Pressing a starter's buttons rocks it on its 35 x 15 device rail, so a stop is needed behind its back, above and below the rail. The push is 20 N, up to 35 mm from the rail's middle. The starter's back lies 5 mm behind the rail's front and may yield 3 mm at most behind the push. The stop is slid down through windows in the rail's webs, 19.1 mm wide and reaching 9.2 mm forward from the steel plate behind the rail, with a step 7 mm wide that reaches 9.8 mm. The rail's floor is 1.5 mm thick and its front is 15 mm from the plate. A slot in the plate, 2.6 x 8.3 mm, 25 mm above the rail's middle, can fix the height. It sits close to live wiring; 4,000 a year.

Near live wiring the stop should be insulating and flame-retardant, so it is moulded in PA6 V0.

It is 80 long, which carries it 5 past the furthest push at each end, and 18.5 wide, with 0.3 a side in the windows. Its back lies 0.15 off the rail's floor. At 7.4 deep, its face is 5.95 behind the rail's front, so it clears the starter's back by 0.95. An end can bend back only 1.65 before it meets the plate, so the starter yields 2.6 at most behind the push.

The bar is hollow from the back, with walls of about 1.2, and the mould opens there without slides. The front edges are stepped, and two small pips stand on the face. A peg 8 high reaches 1.7 into the plate's slot and stops the bar sliding once the rail is screwed down.

CAD program (CadQuery, mm):

```python
"""Support bar. Its back is y = 0, 1.65 in front of the plate, and its face looks to -y; z = 0 is the rail's middle, z is up."""

import cadquery as cq

PLAY, RUN = 0.15, 0.3  # a side in fixed seats; where a moulding slides on steel
SHEET = 2
TENON = 8
RAIL_T = 1.5
WALL = 1.2
CORNER = 0.5
DRAFT = 0.6
BAR_L, BAR_W, BAR_D = 80, 18.5, 7.4
BAR_Y = -RAIL_T - PLAY  # its back lies on the rail's floor, which leaves a device's hooks their room
PIP_W, PIP_H, PIP_D, PIP_Z = 6, 2.5, 0.6, 10.5
PEG_Z = 25


def pad(x, z, y, draft=DRAFT, radius=0):
    """A rectangle over the spans x and z, extruded with draft from y[0] to y[1]."""
    plane = cq.Plane((sum(x) / 2, y[0], sum(z) / 2), xDir=(1, 0, 0), normal=(0, y[1] - y[0], 0))
    outline = cq.Sketch().rect(x[1] - x[0], z[1] - z[0])
    if radius:
        outline = outline.vertices().fillet(radius)
    return cq.Workplane(plane).placeSketch(outline).extrude(abs(y[1] - y[0]), taper=draft)


def span(middle, size):
    return middle - size / 2, middle + size / 2


def bar_outside():
    outside = pad(span(0, BAR_W), span(0, BAR_L), (0, 2 - BAR_D))
    for width, depth in ((16, BAR_D - 1), (14, BAR_D)):  # stepped front edges
        outside = outside.union(pad(span(0, width), span(0, BAR_L), (0, -depth)))
    for side in (-1, 1):
        outside = outside.union(pad(span(0, PIP_W), span(side * PIP_Z, PIP_H), (-BAR_D, -BAR_D - PIP_D)))
    return outside


bar = bar_outside()
for width, depth in ((BAR_W - 2 * WALL, BAR_D - 2), (12, BAR_D)):  # hollow back
    bar = bar.cut(pad(span(0, width), span(0, BAR_L - 2 * WALL), (0, WALL - depth), radius=CORNER))
# A peg enters the plate as the rail is screwed on
bar = bar.union(pad(span(0, WALL), span(PEG_Z, TENON), (WALL - BAR_D, SHEET - RUN - BAR_Y)))

result = bar
```
